Needed 100 times a year, this hollow shaft carries the forearm's rolling motion across a robot's elbow, from a belt pulley to a bevel gear. Distances run along it from the forearm's axis. The gear sits at 19 to 24 mm and the pulley at 71.5 to 78.5 mm, flush with the shaft's end; both have a 14.5 mm bore with four 3 mm tongues reaching in to 12.3 mm, over the last 4.5 mm of the shaft. From 71.5 to 74 mm the pulley's bore is 15 mm, without tongues. Ball bearings of 15 mm bore hold it at 24 to 29 and 64 to 71 mm, fixed with retaining compound. An 11 mm shaft turns inside it in plastic bushes of 12 mm outside, up to 8 mm long, one at each end. The drive slips at 5.2 Nm, and overhung belts bend the shaft with up to 11 Nm at the outer bearing.

Bearings and bushes leave a wall of only 1.5 mm, so I take 7075-T6 and turn the shaft from tube, 59.5 mm long. It is 14.96 mm outside, which slides through the bearings and leaves room for the compound.

Each end is turned down to 14.46 mm for 5 mm and slotted crosswise, which gives four 3 mm slots for the tongues. The slots are 0.5 mm longer than the tongues, so the gear stops on the shoulder and not on the slots' floors, and the pulley can be set along the shaft.

The middle keeps a bore of 11.6 mm. Only the last 12 mm at each end are bored to 12 mm, true to the outside, for the bushes.

Bending is greatest at the outer bearing. With 14.96 mm outside and 12 mm inside, the section modulus is 193 mm³, so 11 Nm gives about 57 MPa, which turns with the shaft and is modest for this alloy.

The model, in build123d:

```python
"""Elbow forearm shaft."""

import math
from build123d import *

ELBOW_OFFSET = 74
LEAD = 0.5  # lead-in of bores, seats and spigots
RUN = 0.04  # running play, taken off the shaft
NEST = ("grip", "roll", "bend", "forearm", "elbow", "shoulder")
NEST_D = dict(zip(NEST, (5, 8, 11, 15, 20, 25)))
NEST_BORE = dict(zip(NEST, (0, 6, 9, 12, 16, 21)))
NEST_SEAT = dict(zip(NEST, (4, 7.5, 10.5, 14.5, 19.5, 24.5)))  # at each end
NEST_SLOT = dict(zip(NEST[1:], (1.6, 2, 3, 4, 5)))
NEST_SKIM, BUSH_SEAT_L = 0.2, 12  # bored out of each drawn tube's wall at both ends, to seat its bushes
MITRES = dict(zip(NEST, ((1, 16, 16, 3.5, 6.2, 9.5), (1, 22, 22, 3.5, 10, 14), (1, 30, 30, 4.9, 14.5, 18.5),
                         (1, 36, 36, 3.5, 19, 24), (1.5, 30, 30, 5.6, 24.5, 31.5), (2, 28, 28, 7, 32, 40))))
PULLEYS = dict(zip(NEST, ((3, 30, 4, 45, 20, 25), (3, 45, 6, 51, 12.5, 19.5), (3, 52, 6, 52, 5, 12), (3, 52, 6, 52, -2.5, 4.5), (5, 28, 15, 48, -19.5, -3))))
RISE = (Align.CENTER, Align.CENTER, Align.MIN)


def outline(points, plane=Plane.XY):
    """A face through (x, y) corners. A third number rounds the corner by that radius or, if negative, chamfers it."""
    points = [p for p, q in zip(points, [*points[1:], points[0]]) if math.dist(p[:2], q[:2]) > 1e-6]
    corners = []
    for before, here, after in zip([points[-1], *points], points, [*points[1:], points[0]]):
        p, size = Vector(*here[:2]), here[2] if len(here) > 2 else 0
        a, b = (Vector(*before[:2]) - p).normalized(), (Vector(*after[:2]) - p).normalized()
        half = math.acos(max(-1, min(1, a.dot(b)))) / 2
        if size > 0:
            corners.append([p + a * size / math.tan(half), p + (a + b).normalized() * size * (1 / math.sin(half) - 1), p + b * size / math.tan(half)])
        else:
            corners.append([p - a * size, p - b * size] if size else [p])
    with BuildSketch(plane) as sketch:
        with BuildLine():
            for corner, following in zip(corners, [*corners[1:], corners[0]]):
                if len(corner) > 1:
                    (ThreePointArc if len(corner) == 3 else Line)(*corner)
                if (following[0] - corner[-1]).length > 1e-6:
                    Line(corner[-1], following[0])
        make_face()
    return sketch.sketch


def half_section(*points):
    """The (radius, z) section of a round piece."""
    return outline(list(points), Plane.XZ)


def seat_l(drive):
    return MITRES[drive][5] - MITRES[drive][4]


def slots(drive, z0, z1):
    """Slots the end of a tube along Z crosswise."""
    with Locations((0, 0, z0)), PolarLocations(0, 2, angular_range=180):
        Box(NEST_D[drive] + 1, NEST_SLOT[drive], z1 - z0, align=RISE, mode=Mode.SUBTRACT)


def nested_shaft(drive, end, far_seat=None, far_slots=None, room=0):
    """z is counted from the apex of its mitre gear, whose seat is longer by `room` where the gear sets the end float. far_seat, far_slots: their lengths, if not as at the gear."""
    r, bore, seat_r = NEST_D[drive] / 2 - RUN / 2, NEST_BORE[drive] / 2, NEST_SEAT[drive] / 2 - RUN / 2
    start, shoulder, mouth, far_start = MITRES[drive][4], MITRES[drive][5] + room, -0.15 if bore else 0, end - (far_seat or seat_l(drive))
    drawn, near_floor, far_floor = bore - NEST_SKIM, start + BUSH_SEAT_L, end - BUSH_SEAT_L
    with BuildPart() as part:
        revolve(half_section((bore, start, mouth), (seat_r, start, -0.2), (seat_r, shoulder), (r, shoulder), (r, far_start), (seat_r, far_start), (seat_r, end, -0.2), (bore, end, mouth),
                             (bore, far_floor), (drawn, far_floor - LEAD), (drawn, near_floor + LEAD), (bore, near_floor)), Axis.Z)
        slots(drive, start, shoulder)
        slots(drive, end - (far_slots or seat_l(drive)), end)
    return part.part


drive = "forearm"
arm_y = ELBOW_OFFSET

result = nested_shaft(drive, arm_y + PULLEYS[drive][5])
```
